- One half of the gear case in a toy robot's foot; the tray with the other half of every seat meets it at Z = 0.
- Datum: X aft from the ankle, Y up from the floor, Z from the case's middle.
- 1.5 mm steel pins reach Z 8. Their places, and the faces of the parts on them: (−5, 14.3) Z 0.5; (−0.3, 23.1) Z 3.3; (9.4, 20.9) Z 5.4; toe roller (−49.4, 5) Z 4. The gears are up to 15.7 mm across, the roller 10 mm.
- Axle at (14, 12): 5 mm hub; clutch face at Z 6.8, wheel hub at Z 9.25.
- Motor: 20 mm, 15 over flats, X −18 to −43, axis Y 14.3; end bosses 6 and 10 mm.
- The foot's posts have 3.1 mm bores at (−30, 15) and (−2, 29), from Z 9.15.
- The sole hangs from this part at X −39 and −7, Z 12.7, Y 5.2, on 2.3 mm tapping screws; the same kind, 14 mm long, closes the case.
- At the axle, up to 10 N from the gears, 7 N from a wheel and 7 N from a leg jammed at mid-stroke; greased. 400,000 a year.

Each gear needs a pin held at its end and a face to run against. Bosses rise from the lid to 0.1 mm short of each gear, which sets the end play, and their bores take the pins. These bores lie along Z, so one ABS moulding holds every gear centre.

The outer face stops at Z 9.1, leaving the wheel's hub 0.15 mm. The face is 1.4 mm thick and the side walls 1.2 mm. The axle's hub turns in a greased 5.1 mm bore, 2.2 mm long; 24 N gives 24/(5.1 × 2.2) = 2.1 MPa.

The motor lies in a pocket whose flat roof stops it from turning, between two ribs that fit its end bosses. Two 3 mm pegs enter the foot's posts. Two ears take the sole's screws from below; slides form their upright holes.

Three long screws pass through the lid into the tray, near the toe, above the motor's front and below the gears. Notches in the rim free the roller, the space under the last gear, and the leads.

CAD program (CadQuery, mm):

```python
"""Gear case lid."""

import math
import cadquery as cq

DRAFT = 1.0
CORE_DRAFT = 0.6
SHUT_DRAFT = 3  # of a hidden opening's edge, where one half of the mould shuts on the other
COVE = 0.7  # radius round the edge of the outer face
TALL = 42  # higher than any half shell
PILOT_D = 1.84
CLEAR_D = 2.6
BOSS_D = 4.4
PIN_D = 3
CENTRES = 10
WHEEL_D = 24
AXLE_AT = (14, WHEEL_D / 2)
CROWN_AT, FIRST_SPUR_ANGLE = (-5, 14.3), 62
GEAR_W, SMALL_W, GEAR_PLANES = 1.8, 3, (-1.5, 0.6, 3.1)
GEAR_PIN_D = 1.5
GEAR_PIN_L = 16
GEAR_BOSS_D = 3.5
GEAR_PLAY = 0.1
MOTOR_D = 20
MOTOR_L = 25
MOTOR_EDGE = 0.7
MOTOR_NOSE = (6, 1.6)
MOTOR_TAIL = (10, 2)
MOTOR_FACE = -18
CLUTCH_T = 1.7
HUB_D = 5
CASE_INSIDE, CASE_HALF, CASE_WALL, MOTOR_PLAY = 7.7, 9.1, 1.2, 0.15
# The case outline is two overlapping convex parts, which meet in a sharp inner corner at (-19, 25.8)
MOTOR_OUTLINE = [(-52.6, 3, 1), (-17, 3), (-17, 25.8), (-46.5, 25.8, 3), (-52.6, 18, 4)]
GEAR_OUTLINE = [(-23.75, 3), (23.8, 3, 2), (23.8, 18, 8), (13, 33, 8), (-9, 33, 6), (-18, 30.6, 3)]
CASE_SCREWS, CASE_PEGS, CASE_PEG_L = [(-14.5, 28.2), (2.8, 6.4), (-49.2, 16)], [(-30, 15), (-2, 29)], 3
CASE_EARS = (-39, -7)
EAR_HOLE_AT = 12.7
EAR_UNDER = 5.2
CASE_EAR_H = 7.2
ROLLER_AT, ROLLER_D, ROLLER_W = (-49.4, 5), 10, 8


def shape(corners, grow=0):
    """A convex face through corners (x, y) or (x, y, radius), anticlockwise, grown all round by so much."""
    points, moved = [cq.Vector(c[0], c[1], 0) for c in corners], []
    for k, corner in enumerate(corners):
        into = (points[k] - points[k - 1]).normalized()
        out = (points[(k + 1) % len(points)] - points[k]).normalized()
        at = points[k] + (into + out).cross(cq.Vector(0, 0, grow)) * (1 / (1 + into.dot(out)))
        moved.append((at, corner[2] + grow if len(corner) > 2 else 0))
    face = cq.Face.makeFromWires(cq.Wire.makePolygon([at for at, _ in moved], close=True))
    for at, radius in moved:
        if radius > 0.1:
            nearest = min(face.Vertices(), key=lambda v: (v.Center() - at).Length)
            face = face.fillet2D(radius, [nearest])
    return face


def oblong(x0, x1, y0, y1, radius=0, grow=0):
    return shape([(x, y, radius) if radius else (x, y) for x, y in ((x0, y0), (x1, y0), (x1, y1), (x0, y1))], grow)


def slab(face, z0, z1, draft=DRAFT):
    """A face drawn from z0 up to z1; it narrows on the way by the draft."""
    solid = cq.Solid.extrudeLinear(face, cq.Vector(0, 0, z1 - z0), draft)
    return cq.Workplane(obj=solid.translate(cq.Vector(0, 0, z0)))


def peg(at, d, z0, z1, draft=CORE_DRAFT):
    """A round pin or bore of diameter d at z0, which narrows toward z1."""
    end = d / 2 - abs(z1 - z0) * math.tan(math.radians(draft))
    return (
        cq.Workplane("XZ", origin=(at[0], at[1], 0))
        .polyline([(0, z0), (d / 2, z0), (end, z1), (0, z1)])
        .close()
        .revolve(360, (0, 0, 0), (0, 1, 0))
    )


def polar(r, angle, about=(0, 0)):
    return about[0] + r * math.cos(angle), about[1] + r * math.sin(angle)


def heading(a, b):
    return math.atan2(b[1] - a[1], b[0] - a[0])


def gear_axes():
    """Crown wheel, the two compound gears and the axle."""
    first = polar(CENTRES, math.radians(FIRST_SPUR_ANGLE), CROWN_AT)
    second = polar(CENTRES, heading(first, AXLE_AT) + math.acos(math.dist(first, AXLE_AT) / 2 / CENTRES), first)
    return [CROWN_AT, first, second, AXLE_AT]


CLUTCH_AT = GEAR_PLANES[2] + GEAR_W + 0.2


def case_notches():
    """Openings in the rim: for the roller, under the output gear, and for the motor's leads."""
    rear = MOTOR_FACE - MOTOR_L
    return [
        slab(oblong(-56, ROLLER_AT[0] + ROLLER_D / 2 + 0.3, 0, ROLLER_D + 0.4), 0, ROLLER_W / 2 + 0.15, SHUT_DRAFT),
        slab(oblong(AXLE_AT[0] - 4, AXLE_AT[0] + 4, 0, 5), 0, 6, SHUT_DRAFT),
        slab(oblong(rear + 0.5, rear + 13, 23, 27), 0, 1.6),
    ]


first, second, _ = GEAR_PLANES
faces = [first + GEAR_W + 0.2, first + GEAR_W + SMALL_W, second + GEAR_W + SMALL_W]
rear = MOTOR_FACE - MOTOR_L
ribs = ((MOTOR_FACE + 0.05, MOTOR_FACE + 1.35, MOTOR_NOSE[0]), (rear - 1.35, rear - 0.05, MOTOR_TAIL[0]))
lean = CASE_INSIDE * math.tan(math.radians(CORE_DRAFT))
cradle = (
    cq.Workplane("XZ")
    .polyline([
        (ribs[1][0] + lean, 0),
        (ribs[0][1] - lean, 0),
        (ribs[0][1], CASE_INSIDE),
        (ribs[1][0], CASE_INSIDE),
    ])
    .close()
    .extrude(-TALL)
)


def on_rib(edge):
    """Whether an edge is an upright corner beside one of the ribs."""
    upright = edge.geomType() == "LINE" and edge.BoundingBox().zlen > 1
    return upright and any(x0 - 0.1 < edge.Center().x < x1 + 0.1 for x0, x1, _ in ribs)


half = (
    slab(shape(GEAR_OUTLINE), 0, CASE_HALF, CORE_DRAFT)
    .union(slab(shape(MOTOR_OUTLINE), 0, CASE_HALF, CORE_DRAFT))
    .faces(">Z").edges().fillet(COVE)
)

motor_face = oblong(
    rear, MOTOR_FACE, CROWN_AT[1] - MOTOR_D / 2, CROWN_AT[1] + MOTOR_D / 2, MOTOR_EDGE, MOTOR_PLAY
)
half = half.cut(slab(motor_face, 0, CASE_INSIDE, CORE_DRAFT).faces(">Z").edges().fillet(CASE_WALL / 2))

for outline in (MOTOR_OUTLINE, GEAR_OUTLINE):  # for the roller and for the gears
    bay = slab(shape(outline, -CASE_WALL), 0, CASE_INSIDE, CORE_DRAFT).cut(cradle)
    corners = bay.faces(">Z").edges().vals() + bay.edges().filter(on_rib).vals()
    half = half.cut(bay.newObject(corners).fillet(CASE_WALL / 2))

# fills the corner ahead of the upper boss
half = half.union(peg((ribs[0][1] + 0.5, CASE_SCREWS[0][1] + 1.2), 1.6, 0, CASE_INSIDE + 0.1, 0))

for x0, x1, d in ribs:
    half = half.cut(
        cq.Workplane("YZ", origin=(x0 - 1, CROWN_AT[1], 0)).circle((d + 0.05) / 2).extrude(x1 - x0 + 2)
    )

for at, z in [*zip(gear_axes(), faces), (ROLLER_AT, ROLLER_W / 2 + 0.05)]:
    half = half.union(peg(at, GEAR_BOSS_D, z + 0.1, CASE_INSIDE + 0.1, -CORE_DRAFT))
    half = half.cut(peg(at, GEAR_PIN_D + 0.02, GEAR_PIN_L / 2 + 0.1, z, -CORE_DRAFT))

half = half.union(peg(AXLE_AT, HUB_D + 2.6, CLUTCH_AT + CLUTCH_T + 0.1, CASE_INSIDE + 0.1, -CORE_DRAFT))
half = half.cut(peg(AXLE_AT, HUB_D + GEAR_PLAY, 5, TALL, 0))

for at in CASE_SCREWS:
    half = half.union(peg(at, BOSS_D + 0.4, 0, CASE_INSIDE + 0.1, -CORE_DRAFT))
    half = half.cut(peg(at, CLEAR_D + 0.1, 0, CASE_HALF))

for at in CASE_PEGS:
    half = half.union(peg(at, PIN_D, CASE_HALF, CASE_HALF + CASE_PEG_L))

for x in CASE_EARS:
    ear = slab(
        oblong(x - BOSS_D / 2, x + BOSS_D / 2, EAR_UNDER, EAR_UNDER + CASE_EAR_H),
        CASE_HALF, EAR_HOLE_AT + BOSS_D / 2, CORE_DRAFT,
    )
    half = half.union(ear.faces(">Z").edges("<X or >X").fillet(2))
    half = half.cut(
        cq.Workplane("XZ", origin=(x, EAR_UNDER - 1, EAR_HOLE_AT))
        .circle(PILOT_D / 2)
        .extrude(-(CASE_EAR_H + 1.1))
    )

for notch in case_notches():
    half = half.cut(notch)

result = half
```
